- Role: a toy robot's left thigh, between a clicking hip and a braked knee.
- Datum: the hip axis and the leg's midplane, x outward.
- Hip axle, fixed in the pelvis: a head up to 9.4 mm across from x -6.3 to -2.2, a 7 mm journal to x 1.8, a 5.2 mm spigot from x 4.3 to 7.2, then a 7 mm screw flange.
- Two sprung pawls on the axle, above and below it: ridges at x -8 to -5.2, radius 8.5 mm, 35° flanks. They should click each 15°.
- Pelvis side: within 9 mm of the hip axis, nothing of the thigh may pass x -9. The knee swings past the pelvis's side at x -12.6, until a waistband at x -10.2 stops it 92° forward or 106° back.
- Knee axis: parallel, 17 mm below. The shin's tongue is 6.4 mm wide; a rubber ring stands 0.8 mm proud of its inner face and wants 0.6 mm of squeeze. The straight tongue needs a stop 7 mm above the knee axis.
- Knee pin: steel, 2.5 × 20 mm, 4 mm head, from the inner side. A straight knurl under the head, 3.5 mm long and 2.75 mm over its crests, grips the fork.
- Pulls of 90 N down the leg; 15 N sideways at the sole, 68.5 mm below the hip.
- 100,000 a year.

Two bearings keep the leg upright: a 7.2 mm bore beside the axle's head and a 5.4 mm bore at the outer end, about 6.7 mm apart. The sideways push makes 15 × 68.5 = 1,030 N mm, so about 150 N on each, or 15 MPa on the smaller.

Inside the inner face are 24 teeth, 0.6 mm deep and 3.6 mm long, with 1.65 mm of wall behind most of their length. The window in front of the axle's head leaves five of them only 1.8 mm long, of which the pawls still meet 1.6 mm. A slide forms them, since they point at the axis.

The knee is a fork 6.6 mm wide. With 0.2 mm of play, the ring that stands 0.8 mm proud is squeezed by 0.6 mm. Ramps at the mouth ease it in, and the fork's roof stops the straight knee. The cheeks are cored, but a solid web 5.6 mm wide surrounds the 2.55 mm pin hole, which is blind on the outside.

Grey ABS is injection moulded front to back, with the hollows opening at the rear.

The part in build123d (millimetres):

```python
"""Left thigh. x runs outward from the leg's midplane, -y is forward and z rises from the sole, so the hip axis lies at y 0, z 68.5."""

import math
from functools import cache
from build123d import *

FRONT = Plane.XZ
SIDE = Plane.YZ


def both(half, foot=0):
    """A symmetric outline from its one half, top to bottom; foot bows the bottom edge."""
    bows = [foot] + [p[2] if len(p) > 2 else 0 for p in half[:0:-1]]
    return half + [(-p[0], p[1], bow) for p, bow in zip(half[::-1], bows)]


def rect(u0, u1, v0, v1):
    return [(u0, v0), (u1, v0), (u1, v1), (u0, v1)]


def pairs(*outlines):
    """Each outline and its mirror image."""
    return [[(side * p[0], *p[1:]) for p in points] for points in outlines for side in (1, -1)]


HIP_Z = 68.5
KNEE_Z = 51.5
DRAFT, RELIEF_DRAFT = 1, 0.7
TAPER, RELIEF_TAPER = math.tan(math.radians(DRAFT)), math.tan(math.radians(RELIEF_DRAFT))
LINE_W = 0.4
LINE_DEEP = 0.3
PLAY, LEAD = 0.2, 0.4  # on the diameter of a bearing and across a fork; lead-in chamfers
PIN_D = 2.5
PIN_L = 20
PIN_HEAD_D = 4
PIN_HOLE = PIN_D + 0.05
PIN_SEAT, PIN_ROOM, PIN_WEB = 10.4, 0.6, 5.6  # the head's seat from the fork's middle, room beyond the tip, the solid web round the pin
FORK_RAMP = 0.9  # a fork's mouth is so much wider at each side, and eases the ring in
FLANGE_HEAD_D = 7
JOURNAL_D = 7
SPIGOT_D = 5.2
SPIGOT_SEAT = (5.3, 7)
CLICKS, CLICK_R, CLICK_DEEP, CLICK_FLANK, CLICK_W = 24, 8.45, 0.6, 35, 3.6  # a click each 15 degrees, which slips at about 110 N mm
THIGH_IN, THIGH_BOTTOM = -8.2, 54
HIP_BARREL = [(THIGH_IN, 9.6), (-7.4, 10.1), (-3.4, 10.1), (-3.2, 10.7), (3.7, 10.7), (5, 9.2), (7.5, 8.4), (9.1, 4.5), (9.2, 3)]  # x, radius
THIGH = [(0, rect(-8, 7.8, THIGH_BOTTOM, 68)), (7.6, rect(-7.8, 7.6, 54.2, 67.8)), (9.7, rect(-6.9, 4.6, 54.3, 67.6))]
THIGH_WINDOW, WINDOW_HALF = (-6.4, -2.1), 4.8
THIGH_LINES = [[(-6.5, 61.3), (3.5, 61.3)], [(-4.2, 61.3), (-5, 53.5)], [(6.8, 67), (3.5, 65.4), (3.5, 59.8), (7.3, 58.3)]]
BARREL_LINES = [[(-1.5, 80), (-1.5, 75.2)], [(2.2, 80), (2.2, 71), (4.4, 67.8)], [(-1.9, 66.1), (3.2, 66.1)], [(4.4, 79), (4.4, 72)]]
THIGH_ROOM = [(3, [(0.4, 76.7), (3, 76.7), (5, 73.5), (5.1, 61), (0.4, 61)]), (6.5, [(0.5, 73.8), (2.6, 73.8), (4.8, 71), (4.9, 61.1), (0.5, 61.1)]),
              (8, [(0.6, 70.5), (2.4, 70.5), (3.6, 69.5), (3.7, 61.15), (0.6, 61.15)])]
TONGUE_HALF = 3.3
KNEE_R = 6.6
KNEE_ROOF = 58.5
KNEE_CHEEK = [(0, [(3, 60.4), (7.9, 60.4), (10, 58.3), (12.1, 48.7), (11.3, 45.8), (9.3, 44), (3, 44)]),
              (2.5, [(3, 60.2), (7.7, 60.2), (9.8, 58.2), (11.8, 48.8), (11, 46), (9.2, 44.2), (3, 44.2)]),
              (4.2, [(3, 60), (7.4, 60), (8.8, 58), (10.1, 49), (9.7, 46.5), (8.7, 44.4), (3, 44.4)]),
              (7, [(3, 59.8), (6.6, 59.8), (7.4, 57.8), (8.6, 49.3), (8.4, 47), (7.8, 44.6), (3, 44.6)])]
CHEEK_POCKETS = [[(4.8, [(4.9, 57.4), (7.1, 57.4), (7.6, KNEE_Z + PIN_WEB / 2), (4.9, KNEE_Z + PIN_WEB / 2)])],
                 [(2.6, [(5.3, KNEE_Z - PIN_WEB / 2), (8.6, KNEE_Z - PIN_WEB / 2), (8.2, 47), (5.3, 47)])]]
CHEEK_BACK, KNEE_RAMP = 4.1, KNEE_Z - 4.2
PIN_BOSS = [(9, 0), (9, 3.5), (12.1, 2.9), (12.1, 0)]  # x, radius
CHEEK_PAD = [(0, [(9.5, 57.7), (10.6, 57.4), (11.2, 55.1), (9.5, 55.1)]), (2, [(9.5, 57.6), (10.4, 57.3), (11, 55.2), (9.5, 55.2)])]


def normals_of(points):
    """An outline's corners, and the outward normal of the edge that ends at each."""
    corners = [Vector(p[0], p[1]) for p in points]
    edges = list(zip(corners[-1:] + corners, corners))
    turn = Vector(0, 0, math.copysign(1, sum(a.cross(b).Z for a, b in edges)))
    return corners, [(b - a).normalized().cross(turn) for a, b in edges]


def grown(points, by):
    """An outline moved outward, by one size, or at each corner by a size for each of its two edges."""
    corners, normals = normals_of(points)
    by = by if isinstance(by, list) else [(by, by)] * len(points)
    moved = [c + (a + b) * ((j + k) / 2 / (1 + a.dot(b))) + (a - b) * ((j - k) / 2 / max(1 - a.dot(b), 0.5))
             for c, a, b, (j, k) in zip(corners, normals, normals[1:] + normals[:1], by)]
    return [(m.X, m.Y, *p[2:]) for m, p in zip(moved, points)]


def strip(line, width=LINE_W):
    """The outline of a panel line."""
    corners = [Vector(*p) for p in line]
    normals = [(b - a).normalized().cross(Vector(0, 0, 1)) for a, b in zip(corners, corners[1:])]
    mitres = [(a + b) * (width / 2 / (1 + a.dot(b))) for a, b in zip(normals[:1] + normals, normals + normals[-1:])]
    return [((c + m * way).X, (c + m * way).Y) for way in (1, -1) for c, m in list(zip(corners, mitres))[::way]]


def polar(radius, angle, centre=(0, 0)):
    return centre[0] + radius * math.cos(math.radians(angle)), centre[1] + radius * math.sin(math.radians(angle))


def wire(points):
    corners, normals = normals_of(points)
    return Wire([Edge.make_three_point_arc(a, (a + b) / 2 + n * p[2], b) if len(p) > 2 and p[2] else Edge.make_line(a, b)
                 for a, b, n, p in zip(corners[-1:] + corners, corners, normals, points)])


def prism(points, start, end, plane=FRONT):
    return Solid.extrude(Face(plane.offset(start) * wire(points)), plane.z_dir * (end - start))


def turned(points, plane, axis):
    return Solid.revolve(Face(plane * wire(points)), 360, axis)


def hull(rows, grow=0, plane=FRONT, smooth=False):
    """A loft through rows. grow thickens or thins it square to its skin; its first row stays in its plane."""
    sections = []
    for k, (level, points) in enumerate(rows):
        (low, before), (high, after) = rows[max(k - 1, 0)], rows[min(k + 1, len(rows) - 1)]
        normals, rise = normals_of(points)[1], grow * k / (len(rows) - 1)
        slopes = [[(Vector(*q[:2]) - Vector(*p[:2])).dot(n) / (high - low) for n in edges] for p, q, *edges in zip(before, after, normals, normals[1:] + normals[:1])]
        sections.append(plane.offset(level + rise) * wire(grown(points, [[grow * math.hypot(1, s) + rise * s for s in pair] for pair in slopes])))
    return Solid.make_loft(sections, ruled=not smooth)


def drafted(points, start, end, plane=FRONT, way=-1):
    """A prism that narrows (or with way=1 widens) from start to end by the draft."""
    return hull(sorted([(start, points), (end, grown(points, way * TAPER * abs(end - start)))], key=lambda row: row[0]), plane=plane)


def twin(rows):
    """Rows for both sides of the parting plane."""
    return [(-level, points) for level, points in rows[:0:-1]] + rows


def core_of(points, depth, way=-1):
    """A prism to both sides of the parting plane, drafted away from it."""
    return hull(twin([(0, points), (depth, grown(points, way * TAPER * depth))]))


def punch(points, span, way=1, plane=FRONT):
    """A lightly drafted prism that has the outline's size halfway along its span; way=1 widens it outward."""
    change = way * RELIEF_TAPER * (span[1] - span[0]) / 2
    return hull([(span[0], grown(points, -change)), (span[1], grown(points, change))], plane=plane)


def sunk(skin, outlines, span, plane=FRONT):
    """Cutters for recesses whose floors lie on skin."""
    return [cutter for points in outlines for cutter in (punch(points, span, 1, plane) - skin).solids()]


def mirrored(solids, plane=SIDE):
    return [*solids, *(solid.mirror(plane) for solid in solids)]


def pin_bore():
    """Cutter along x for a fork: a well that sinks the pin's head, a lead-in, and a hole that ends blind in the far cheek."""
    hole, well, end = PIN_HOLE / 2, (PIN_HEAD_D + PLAY) / 2, PIN_L - PIN_SEAT + PIN_ROOM
    return turned([(-15, 0), (-15, well + 0.08), (-PIN_SEAT, well), (-PIN_SEAT, hole + 0.3), (0.3 - PIN_SEAT, hole), (end, hole), (end, 0)], FRONT, Axis.X)


def cored(rows):
    """The rows of a pocket, led out through the back with draft."""
    level, mouth = rows[0]
    return [(-12, grown(mouth, (12 + level) * TAPER)), *rows]


def thigh_window():
    """The opening in front of the axle's head."""
    half, (inner, outer) = WINDOW_HALF, THIGH_WINDOW
    return Pos(Z=HIP_Z) * drafted([(inner, half), (outer - 0.15, half - 0.4), (outer - 0.15, 0.4 - half), (inner, -half)], 3, 12, way=1)


def thigh_rooms():
    """Cored from behind."""
    return [cored(THIGH_ROOM), *(cored([(level, pairs(points)[k]) for level, points in rows]) for rows in CHEEK_POCKETS for k in (0, 1))]


def hip_barrel(grow=0):
    profile = [(THIGH_IN, 0), *((x, r + grow) for x, r in HIP_BARREL), (HIP_BARREL[-1][0], 0)]
    return Pos(Z=HIP_Z) * turned(profile, FRONT, Axis.X)


def hip_bores():
    """Cutters from the inner side for the click teeth, the head's room and the journal's bearing, and from the outer side for the spigot's bearing and the screw's well."""
    hip, bore, spigot, well = Pos(Z=HIP_Z), (JOURNAL_D + PLAY) / 2, (SPIGOT_D + PLAY) / 2, FLANGE_HEAD_D / 2 + PLAY
    land, wall, mouth = CLICK_R - CLICK_DEEP, THIGH_WINDOW[1], THIGH_IN - 0.3
    spread = math.degrees(CLICK_DEEP / math.tan(math.radians(CLICK_FLANK)) / land)
    teeth = [polar(radius, 90 + 360 * k / CLICKS + turn) for k in range(CLICKS) for radius, turn in ((land, -spread), (CLICK_R, 0), (land, spread))]
    inner = turned([(mouth, 0), (mouth, land + LEAD + 0.3), (THIGH_IN + LEAD + 0.1, land - 0.1), (wall, land - 0.2), (wall, bore + 0.3), (wall + 0.3, bore), (1, bore), (1, 0)], FRONT, Axis.X)
    outer = turned([(4, 0), (4, spigot), (SPIGOT_SEAT[1], spigot), (SPIGOT_SEAT[1], well), (10, well + 0.1), (10, 0)], FRONT, Axis.X)
    return [hip * (inner + prism(teeth, mouth, THIGH_IN + CLICK_W, SIDE)), hip * outer]


def knee_bore():
    """The pin goes in from the inner side."""
    return Pos(Z=KNEE_Z) * pin_bore()


@cache
def make_left_thigh():
    with BuildPart() as thigh:
        add(hip_barrel())
        add(hull(twin(THIGH)))
        add(sunk(hull(THIGH, -LINE_DEEP), map(strip, THIGH_LINES), (7, 11)), mode=Mode.SUBTRACT)
        add(sunk(hip_barrel(-LINE_DEEP), map(strip, BARREL_LINES), (2, 11)), mode=Mode.SUBTRACT)

        # The knee's fork
        cheek = hull(twin(KNEE_CHEEK)) & prism([(-KNEE_R + 0.3, 62), (-KNEE_R, KNEE_Z), (KNEE_R, KNEE_Z, KNEE_R), (KNEE_R - 0.3, 62)], 0, 15, SIDE)
        add(mirrored(cheek.solids()))
        add(mirrored([Pos(Z=KNEE_Z) * turned(PIN_BOSS, FRONT, Axis.X), hull(twin(CHEEK_PAD))]))
        mouth = [(TONGUE_HALF, KNEE_RAMP), (TONGUE_HALF + 2 * FORK_RAMP, 2 * (KNEE_Z - KNEE_R) - KNEE_RAMP)]
        add(core_of(both([(TONGUE_HALF, KNEE_ROOF), *mouth]), 12, way=1), mode=Mode.SUBTRACT)
        add(drafted(rect(-15, 15, 40, KNEE_ROOF - 0.3), -CHEEK_BACK, -12, way=1), mode=Mode.SUBTRACT)

        add([*(hull(rows) for rows in thigh_rooms()), thigh_window()], mode=Mode.SUBTRACT)
        add([*hip_bores(), knee_bore()], mode=Mode.SUBTRACT)
    return thigh.part


result = make_left_thigh()
```
